On each side of a mobile robot's base, two round steel posts carry the cabinet above. They are 28 mm across and stand 500 mm apart on a flat steel plate. Design the wall that joins the pair and also holds up the plastic shell.

Take the plate's top, midway between the posts, as datum. The shell rests through two foam pads, each 150 mm long and centred 150 mm to either side; their undersides must lie 181.3 mm up. A 3 mm lamp cable crosses the wall's line 10 mm up, 30 mm to one side, and the same piece serves both sides of the robot. A hard stop pushes the post tops with 120 N in all, along the wall. Everything is coated together after joining. Dry indoor use; 400 a year. Weight counts.

The wall has to fill the gap between the posts, carry two pads and weigh little. Flat S235, 3 mm thick and laser-cut, welds straight to the steel plate and posts. It is 472 mm long, which is 500 less one post diameter, and 181.3 mm high, so its top edge is the pads' seat.

Three windows of 120 x 120 mm take out about half the sheet and save 1 kg. Uprights of 26 and 30 mm remain. If they share the 120 N, each takes 30 N; over half a window's height that is 1,800 Nmm, and on the 26 mm upright about 5 MPa. The windows' corners have 20 mm radii.

A notch at the foot, 100 mm wide and 20 mm high, lets the lamp cable through. It sits in the middle, so one piece fits either side.

The model, in FreeCAD:

```python
"""Chassis wall, drawn lying flat: y runs up from the plate's top, x along the wall from midway between the posts, z through the sheet."""

import FreeCAD as App
import Part
from FreeCAD import Vector

BASE_H = 352
SHELL_WALL = 3.7
PLATE_Z = 155
PLATE_T = 8
PLATE_TOP = PLATE_Z + PLATE_T
STEEL_T = 3
POST_X = 250
POST_D = 28
PAD_GAP = 4
WALL_TOP = BASE_H - SHELL_WALL - PAD_GAP


def rounded_box(x, y, width, height, radius):
    box = Part.makeBox(width, height, STEEL_T, Vector(x - width / 2, y - height / 2, 0))
    upright = [e for e in box.Edges if e.BoundBox.ZLength > STEEL_T / 2]
    return box.makeFillet(radius, upright)


width = 2 * POST_X - POST_D
wall = Part.makeBox(width, WALL_TOP - PLATE_TOP, STEEL_T, Vector(-width / 2, 0, 0))
for x, y in ((-150, 97), (0, 97), (150, 97)):
    wall = wall.cut(rounded_box(x, y, 120, 120, 20))
wall = wall.cut(rounded_box(0, 0, 100, 40, 8))

result = wall
Part.show(result)
```
